The cap of a fibre-cleaning pen has a spout into which a loose plug is pushed. This lid closes the spout against dust between jobs and stays attached. Datum: the cap's front face and axis, in mm.
- Cap: 6.2 square, edges bevelled 0.5.
- In front of the face: a spigot 4.52 square, 1.4 long; a spout 3.4 across, ending at x 2.3.
- Catch on the spigot's upper side: 1.4 wide, crest 2.46 from the axis at x 0.8.
- Hinge on the lower side: a lug 1 wide and 2.3 across, with pivots 1.1 across and 3.4 long overall, centred at x 0, 4.4 below the axis. A pip on the lug's rim stands 0.3 proud; the lid's lower rear edge rides over it at about 140 degrees, and the pip then keeps the lid open.
- It opens past 170 degrees by thumb with around 5 N, and pushes on from the front without tools.
- Clear, like the cap. 200,000 a year.

Clear PP suits a lid whose wall and hinge both have to spring. It continues the cap's 6.2 mm bevelled square for 6 mm, and the end wall is 1 mm.

The pocket is 4.6 mm square at its mouth, so the spigot centres it with 0.04 mm a side, and the 0.8 mm walls are thin enough to bulge. The catch stands 0.16 mm proud of the pocket's side; the wall rides over it and drops into a blind dimple, so no window lets dust in.

Two cheeks, 1.1 mm thick and 1.2 mm apart, straddle the lug. Their 1.2 mm holes are slit toward the cap. The slit is about 0.8 mm wide where it meets the hole, so the cheeks snap over the 1.1 mm pivots from the front and stay there.

A small tab on one side gives the thumb an edge. One slide forms the pocket and the gap between the cheeks. The dimple is a 0.22 mm undercut on that slide, so the mould must leave the wall free to bulge before the slide draws.

The model, in FreeCAD:

```python
"""Cap lid."""

from math import radians, tan
import FreeCAD as App
import Part
from FreeCAD import Vector

DRAFT = 0.5
SLOPE = tan(radians(DRAFT))
PLAY = 0.1  # a side, beside the lug and the catch; the pivots have half of it a side
CAP_HALF = 3.1
CAP_BEVEL = 0.5
LID_L, LID_ROOM, HINGE_Y, KNUCKLE_R, LUG_W, CHEEK_W = 6, 2.3, -4.4, 1.25, 1, 1.1
PIVOT_D = 1.1
CATCH_X = 0.8
CATCH_W = 1.4
CATCH_H = 0.16


def octagon(half, bevel):
    """Bevelled square across X. Two sides are drafted away from z = 0."""
    flat = half - bevel
    side = [(half - flat * SLOPE, -flat), (half, 0), (half - flat * SLOPE, flat)]
    points = [(flat, -half), *side, (flat, half)]
    points += [(-y, -z) for y, z in points]
    return Part.Face(Part.makePolygon([Vector(0, y, z) for y, z in points + points[:1]]))


def prism(points, z, height):
    """Upright prism on a closed XY outline, from z up"""
    outline = Part.makePolygon([Vector(x, y, z) for x, y in points + points[:1]])
    return Part.Face(outline).extrude(Vector(0, 0, height))


def lid_pocket():
    """The closed room in the lid, with a blind dimple for the cap's catch"""
    depth = LID_L - 1
    end = LID_ROOM - depth * SLOPE
    # a wedge narrows along Y, so it is turned to narrow along X
    room = Part.makeWedge(
        -LID_ROOM, 0, -LID_ROOM, -end, -end,
        LID_ROOM, depth, LID_ROOM, end, end,
    )
    room.rotate(Vector(0, 0, 0), Vector(0, 0, 1), -90)
    dimple = [(0, LID_ROOM - CATCH_H), (CATCH_X, LID_ROOM + CATCH_H + 0.06), (2 * CATCH_X, LID_ROOM - CATCH_H)]
    half_w = CATCH_W / 2 + PLAY
    return room.fuse(prism(dimple, -half_w, 2 * half_w))


part = octagon(CAP_HALF, CAP_BEVEL).extrude(Vector(LID_L, 0, 0)).cut(lid_pocket())

# thumb tab
tab = Part.makeBox(1, CAP_HALF - CAP_BEVEL + 1, 0.6, Vector(LID_L - 2, -1, -CAP_HALF - 0.6))

# Two slit cheeks clip onto the cap's pivots in place of a film hinge, which can't be moulded shut
cheek_z = LUG_W / 2 + PLAY
hinge = Vector(0, HINGE_Y, cheek_z)
arm = prism(
    [(0, HINGE_Y), (KNUCKLE_R - PLAY, HINGE_Y), (2.2, 0.2 - CAP_HALF), (0, 0.2 - CAP_HALF)],
    cheek_z,
    CHEEK_W,
)
knuckle = Part.makeCylinder(KNUCKLE_R, CHEEK_W, hinge)
bore = Part.makeCylinder((PIVOT_D + PLAY) / 2, CHEEK_W, hinge)
slit = prism(
    [
        (0, HINGE_Y + 0.25),
        (-KNUCKLE_R, HINGE_Y + 0.65),
        (-KNUCKLE_R, HINGE_Y - 0.65),
        (0, HINGE_Y - 0.25),
    ],
    cheek_z,
    CHEEK_W,
)
cheek = arm.fuse(knuckle).cut(bore).cut(slit)

result = part.multiFuse([tab, cheek, cheek.mirror(Vector(0, 0, 0), Vector(0, 0, 1))]).removeSplitter()
Part.show(result)
```
